A pressure cylinder is held shut by one rod along its axis. Please design the rod; each unit has two cylinders, so 80,000 a year.

The end caps' outer faces are 412.4 mm apart, and each cap has a 6.6 mm hole. On each face lies a sealing washer 1.2 thick with a 7 mm bore, then a stainless 1/4-20 cap nut whose thread is 9 deep. The rod must not touch bottom in the nuts.

At 3 bar the caps are pushed apart with 1,228 N, and a spring inside adds 83 N. We ask for a factor of four against breaking. The rod stands among mineral beads, in damp compressed air at one end and dry, oxygen-rich gas at the other. Rust would foul them.

The nuts settle the thread, so the questions are strength, rust and length. Together the loads are 1,311 N. On the 20.5 mm² of a 1/4-20 thread that makes 64 MPa, before tightening.

Stainless steel 304 breaks at about 515 MPa, a factor of 8, and needs no plating that could flake into the beads. Fully annealed it yields at 205, a factor of only 3.2, so a gross overpressure would stretch the rod before it broke.

It is plain 6.35 mm rod, cut to 428.8 mm. Each end stands 8.2 beyond its cap: 1.2 for the washer and 7 in the nut, a little over one diameter, with 2 mm left before the bottom. Both ends get a 0.5 mm chamfer to start the nuts and are threaded; the middle stays smooth.

CAD program (FreeCAD, mm):

```python
"""Tie rod."""

import FreeCAD as App
import Part
from FreeCAD import Vector

UNC4 = (6.35, 1.27)
BED_L = 406.4
CAP_FLANGE = 3
BED_H = BED_L + 2 * CAP_FLANGE
ROD_END = 8.2

rod = Part.makeCylinder(UNC4[0] / 2, BED_H + 2 * ROD_END, Vector(0, 0, -ROD_END))
end_edges = [e for e in rod.Edges if isinstance(e.Curve, Part.Circle)]
result = rod.makeChamfer(0.5, end_edges)

Part.show(result)
```
